This part joins the two ends of an open toothed belt and ties them to a robot's carriage. Heights count from the rail seat; y = 0 is the plane where the belt's teeth join its back, with the teeth pointing to −y.

- Belt: 3 mm pitch, round teeth 1.2 mm high, back 1.2 mm thick. It is 10 or 15 mm wide, with its lower edge at 7 mm.
- Worst pull on one end: 270 N, along the belt. That is the drive's peak of 205 N on top of the 65 N to which the belt is tensioned.
- Carriage: underside at 29 mm, with two M4 screws from above at x = ±5, y = −5.5, reaching up to 10 mm in.
- A cover plate 38 mm long and 2 mm thick closes the belt's back, held by M3 screws at x = ±12, height 25.5 mm.
- The belt's other run comes as near as y = −14.
- The belt must come out and go back without new parts.
- Four to a robot, 1,200 a year, in a dry workshop.

Friction alone would creep, so the belt is held by its teeth. Twelve grooves at 3 mm pitch take six teeth of each end, and 270 N spreads to 45 N a tooth. The grooves are 2.1 mm wide and 1.3 mm deep, just deeper than the teeth. They run out at the lower edge, where the cutter enters.

Above the belt, from 22.5 mm up, a land stands 1.2 mm proud. It is level with the belt's back, so the cover plate rests on metal and keeps the teeth in without crushing them. The M3 threads sit in this land, clear of the widest belt.

The body is 11 mm thick, which centres the M4 threads and leaves 3 mm to the other run. Those threads are 11 mm deep for the screws' 10 mm. It is milled from 6061-T6: the grooved side first, then the back, then the top threads in a jig.

CAD program (FreeCAD, mm):

```python
"""Belt clamp. The belt's two ends lie with their teeth in the grooves of the face y = 0."""

import math
import FreeCAD as App
import Part
from FreeCAD import Vector

FRONT = Vector(0, -1, 0)
DOWN = Vector(0, 0, -1)
SIDES = (-1, 1)
PITCH = {3: 0.5, 4: 0.7, 5: 0.8, 6: 1, 8: 1.25, 10: 1.5}
BELT_PITCH = 3
BELT_BACK = 1.2
BELT_FOOT = 7
BELT_TOP = 22
CLAMP_L = 38
CLAMP_T = 11
CLAMP_FOOT = BELT_FOOT
CLAMP_TOP = 29
CLAMP_SCREW_U = 12
CLAMP_SCREW_W = 25.5
CLAMP_FIX_U = 5
CLAMP_TEETH = 12


def block(x0, x1, y0, y1, z0, z1):
    return Part.makeBox(x1 - x0, y1 - y0, z1 - z0, Vector(x0, y0, z0))


def groove(x, width, z0, z1, depth):
    """Groove in the face y = 0, from z0 up to its round end at z1."""
    r = width / 2
    a, b = Vector(x - r, 0, z0), Vector(x + r, 0, z0)
    c, d = Vector(x + r, 0, z1 - r), Vector(x - r, 0, z1 - r)
    wire = Part.Wire([
        Part.LineSegment(a, b).toShape(),
        Part.LineSegment(b, c).toShape(),
        Part.Arc(c, Vector(x, 0, z1), d).toShape(),
        Part.LineSegment(d, a).toShape(),
    ])
    return Part.Face(wire).extrude(FRONT * depth)


def holes(shape, points, way, d, depth, point=False):
    """Holes from points along way; point: they end in the drill's cone."""
    for p in points:
        tool = Part.makeCylinder(d / 2, depth, p, way)
        if point:
            tip = Part.makeCone(d / 2, 0, d / 2 / math.tan(math.radians(70)), p + way * depth, way)
            tool = tool.fuse(tip)
        shape = shape.cut(tool)
    return shape


def tapped(shape, points, way, m, depth):
    """Blind threads, drilled three pitches deeper."""
    shape = holes(shape, points, way, m - PITCH[m], depth + 3 * PITCH[m], point=True)
    return holes(shape, points, way, m, depth)


land = BELT_TOP + 0.5
clamp = block(-CLAMP_L / 2, CLAMP_L / 2, -CLAMP_T, 0, CLAMP_FOOT, CLAMP_TOP)
clamp = clamp.fuse(block(-CLAMP_L / 2, CLAMP_L / 2, 0, BELT_BACK, land, CLAMP_TOP)).removeSplitter()
for i in range(CLAMP_TEETH):
    x = (i - (CLAMP_TEETH - 1) / 2) * BELT_PITCH
    clamp = clamp.cut(groove(x, 2.1, CLAMP_FOOT, land - 0.2, 1.3))
clamp = holes(clamp, [Vector(s * CLAMP_SCREW_U, BELT_BACK, CLAMP_SCREW_W) for s in SIDES], FRONT, 3, CLAMP_T + BELT_BACK)
clamp = tapped(clamp, [Vector(s * CLAMP_FIX_U, -CLAMP_T / 2, CLAMP_TOP) for s in SIDES], DOWN, 4, 11)

result = clamp.removeSplitter()
Part.show(result)
```
